Suction in a robot vacuum comes from one small radial fan, whose wheel is to be designed. The motor turns it at 18,000 rpm, clockwise seen from above, with 7 N mm. Heights count from the motor's face: the knurled shaft is 3 mm across and ends at 11. The housing's floor lies at 2, two screw heads 9.5 mm off the axis reach 4.1, and the roof lies at 16, with a round inlet of 24 mm on the axis. The housing's round wall has a radius of 26.5, and of 25.3 above 15, about a point 2.7 mm off the axis. Filtered air with fine dust passes for 1,000 hours. The yearly number is 100,000.

Pressure grows with the square of the tip's speed, so the wheel takes what the housing allows: a 22 mm radius, which leaves 1.8 mm at the nearest wall and about 1 mm between the vanes and the narrower rim under the roof. The tip runs at 2π × 300 × 0.022 = 41 m/s.

It is moulded in nylon with 30 % glass fibre, stiff enough to run close to the roof and to keep its grip on the shaft. Spinning stretches a bare disc of this size by only about 2 MPa, but it also bends the vanes outward. Near the tip a vane is 0.7 mm thick at its foot and 9.3 mm high; taken as a flat strip, it bears about 25 MPa there, a quarter of the 100 MPa or so at which the moist nylon breaks. The disc's underside lies at 4.7 mm, 0.6 over the screw heads. Nine vanes rise from it to 15.3 and leave 0.7 mm to the roof.

The vanes start at a 10.5 mm radius, just inside the inlet's edge, and curve back against the rotation, which asks less torque at high flow than straight ones. They narrow upward and have no shroud, so the wheel draws from a simple two-part mould. The hub is 8.1 mm long and tapers into the air's path. Its bore is 0.05 mm under the shaft's size for a press fit.

The model, in build123d:

```python
"""Impeller."""

import math
from build123d import *

DRAFT = 0.6  # degrees, on the vanes' walls
TIGHT = 0.05
FAN_MOTOR = (28, 15, 8, 1.5, 3, 11, 19)
VOLUTE_H = 16
IMPELLER_R = 22
VANES = 9


def disc(d, x=0, y=0):
    return Face(Wire.make_circle(d / 2, Plane((x, y, 0))))


def discs(d, places):
    return [disc(d, *p[:2]) for p in places]


def outline(*corners):
    """A polygon; a third number rounds that corner."""
    face = Face(Wire.make_polygon([c[:2] for c in corners]))
    for x, y, r in (c for c in corners if len(c) > 2 and c[2]):
        face = face.fillet_2d(r, [face.vertices().sort_by_distance((x, y, 0))[0]])
    return face


def polar(r, angle):
    return r * math.cos(math.radians(angle)), r * math.sin(math.radians(angle))


def prisms(sketch, z0, z1, angle=DRAFT, true_at=None, plane=Plane.XY):
    """Extrusions from z0 to z1 that narrow toward z1. The sketch is their size at z0, or at true_at."""
    solids = []
    for face in (f for s in (sketch if isinstance(sketch, list) else [sketch]) for f in s.faces()):
        solid = Solid.extrude(Pos(0, 0, z0) * face, (0, 0, z1 - z0))
        if angle:
            sides = [f for f in solid.faces() if abs(f.normal_at().Z) < 0.5]
            solid = solid.draft(sides, Plane((0, 0, z0 if true_at is None else true_at), z_dir=(0, 0, z1 - z0)), angle)
        solids.append(plane.location * solid)
    return solids


def pocket(*sizes, **more):
    add(prisms(*sizes, **more), mode=Mode.SUBTRACT)


def holes(d, places, z0, z1, **more):
    pocket(discs(d, places), z0, z1, 0, **more)


def spun(*corners, at=(0, 0), start=0, arc=360):
    """A profile of (radius, z) corners revolved about an upright axis."""
    return Pos(*at) * Rot(0, 0, start) * Solid.revolve(Plane.XZ * outline(*corners), arc, Axis.Z)


z0, z1, r = 4.7, VOLUTE_H - 0.7, IMPELLER_R
arc = lambda shift: [polar(10.5, shift / 10.5), polar(16.5, 25 + shift / 16.5), polar(r - 0.3, 47 + shift / r)]
vane = Face(Wire([Edge.make_three_point_arc(*arc(-45)), Edge.make_three_point_arc(*arc(45)), *(Edge.make_line(arc(-45)[k], arc(45)[k]) for k in (0, 2))]))
with BuildPart() as impeller:
    add(spun((0, z0 - 1.8), (3.2, z0 - 1.8), (3.3, z0), (r, z0), (r, z0 + 1.3), (4.5, z0 + 1.5), (3, z0 + 5), (2.6, z0 + 6.3), (0, z0 + 6.3)))
    with PolarLocations(0, VANES):
        add(prisms(vane, z0 + 1, z1))
    holes(FAN_MOTOR[4] - TIGHT, [(0, 0)], 0, z1)

result = impeller.part
```
